- One of two arms that hang a tilting bench seat on its hinge pin.
- Datum: the hinge axis, seen from the side.
- The arm turns on a bought flanged bush, 18 mm outside, pressed into it; the bush's body is 5 mm long.
- It is welded to the end of a 50 x 50 mm cross tube, whose axis lies 105 mm ahead of the datum and 48 mm below it.
- The seat cushion's underside is 24 mm below the datum and its rear edge 27 mm ahead. Another cushion, on a backrest that turns about the same pin, starts 22 mm behind the datum when level; at its lowest, 15° below level, its lower edge comes to 17 mm. The arm must pass up between them.
- Load: up to 2.2 kN at the hinge, in any direction in the side view.
- The two arms' bushes must line up.
- 4,000 a year.

The cushion blocks the straight line from tube to hinge, so the arm is an elbow: a limb under the seat and a neck rising through the gap. The neck is 32 mm wide, 16 mm to each side of the axis, and clears both cushions, the backrest's by only 1 mm at its lowest. The limb's top edge runs 25 mm below the axis, just under the cover.

Laser-cut 5 mm S235 matches the bush's length. A level 2.2 kN bends the neck at 2.2 × 25 = 55 Nm, about 65 MPa. An upright one bends the 59 mm deep limb at much the same stress beside the tube. The inside corner has an 8 mm radius.

The limb reaches 6 mm past the tube in front and 11 mm below it, as a ledge for the weld. The 18 mm bush seat is reamed after welding, so that both arms share one line.

The part in FreeCAD (millimetres):

```python
"""Seat arm."""

import FreeCAD as App
import Part
from FreeCAD import Vector

PLATE = 5
HINGE_SEAT = 18
SEAT_ARM_L, SEAT_ARM_TOP, SEAT_ARM_BOTTOM, SEAT_ARM_R = 136, -25, -84, 16

hole = HINGE_SEAT
reach = -SEAT_ARM_L
top = SEAT_ARM_TOP
bottom = SEAT_ARM_BOTTOM
knee = 15
r = SEAT_ARM_R
thickness = PLATE

x = r if reach > 0 else -r

# corners (x, y, radius)
corners = [
    (-x, r, r - 1),
    (-x, bottom, knee),
    (reach, bottom, 5),
    (reach, top, 5),
    (x, top, 8),
    (x, r, r - 1),
]

points = [Vector(cx, cy, 0) for cx, cy, radius in corners]
outline = Part.makePolygon(points + points[:1])
result = Part.Face(outline).extrude(Vector(0, 0, thickness))
for cx, cy, radius in corners:
    corner = Vector(cx, cy, thickness / 2)
    edge = min(result.Edges, key=lambda e: e.CenterOfMass.distanceToPoint(corner))
    result = result.makeFillet(radius, [edge])

result = result.cut(Part.makeCylinder(hole / 2, thickness))

Part.show(result)
```
